Ahead of the footwells of an open lunar rover lies a closed box with electronics, and this part is its top; we build two a year. From the middle of the deck, x forward, it is welded to walls at x ±200 and y ±897, gives access through two hatches of 270 × 480 mm at y ±400, each held by six M6 screws at x 0 and ±80, 252 mm to either side of the hatch's middle, and lets two roof posts through at x 45, y ±820. The posts are 120 mm tubes that lean forward 15° as they rise from the deck, and may stand up to 3 mm off their place after welding; each can pull up with 2.3 kN when the rover is hoisted on Earth, through a loose collar that is welded to post and deck.

The posts settle the difficult part of this deck. A 120 mm tube at 15° cuts a level sheet in an oval 124 mm long. A tight hole would force the roof frame to follow the deck's errors, so I cut slots of 131.8 × 126.1 mm. Each post finds its place first, and its collar then closes the gap. The slots end 14 mm from the side walls, so a post's pull soon reaches a wall.

The rest is a flat sheet, 400 × 1,794 mm, laser-cut from 3 mm 5052 so that it welds to the walls around it. The hatch openings have 20 mm corners. Twelve holes of 8.7 mm, drilled to size in a jig, take clinch nuts that are pressed in before welding, while the back of the sheet can still be reached.

CAD program (build123d, mm):

```python
"""Nose deck."""

from math import cos, radians
from build123d import *

CLINCH_HOLE = 8.7
PLAY = 0.1
SKIN = 3
TUB_X = 1020
TUB_Y = 900
INSIDE_Y = TUB_Y - SKIN
BOX_X = 620
BOX_MID = (BOX_X + TUB_X) / 2
HATCH, HATCH_Y, HATCH_LAP = (270, 480), 400, 24
POST_D = 120
POST_FLOAT = 6
POST_X = 865
POST_Y = 820
POST_LEAN = 15
CUT = Mode.SUBTRACT


def grid(length, width, nx=2, ny=2, at=(0, 0)):
    """Points round the rim of a rectangle."""
    return [(at[0] + length * (i / (nx - 1) - 0.5), at[1] + width * (j / (ny - 1) - 0.5)) for i in range(nx) for j in range(ny) if i in (0, nx - 1) or j in (0, ny - 1)]


def opening(size, *places):
    with Locations(*places):
        RectangleRounded(*size, 20, mode=CUT)


def hatch_screws(y=0):
    return grid(160, HATCH[1] + HATCH_LAP, 3, 2, (0, y))


def box_deck():
    with BuildSketch() as deck:
        Rectangle(TUB_X - BOX_X, 2 * INSIDE_Y)
        for side in (1, -1):
            opening(HATCH, (0, side * HATCH_Y))
            with Locations(*hatch_screws(side * HATCH_Y)):
                Circle(CLINCH_HOLE / 2, mode=CUT)
    return deck.sketch


POST_SLOT = (POST_D / cos(radians(POST_LEAN)) + 1.6, POST_D + PLAY)

with BuildPart() as deck:
    with BuildSketch():
        add(box_deck())
        with Locations(*[(POST_X - BOX_MID, side * POST_Y) for side in (1, -1)]):
            SlotOverall(POST_SLOT[0] + POST_FLOAT, POST_SLOT[1] + POST_FLOAT, mode=CUT)
    extrude(amount=SKIN)

result = deck.part
```
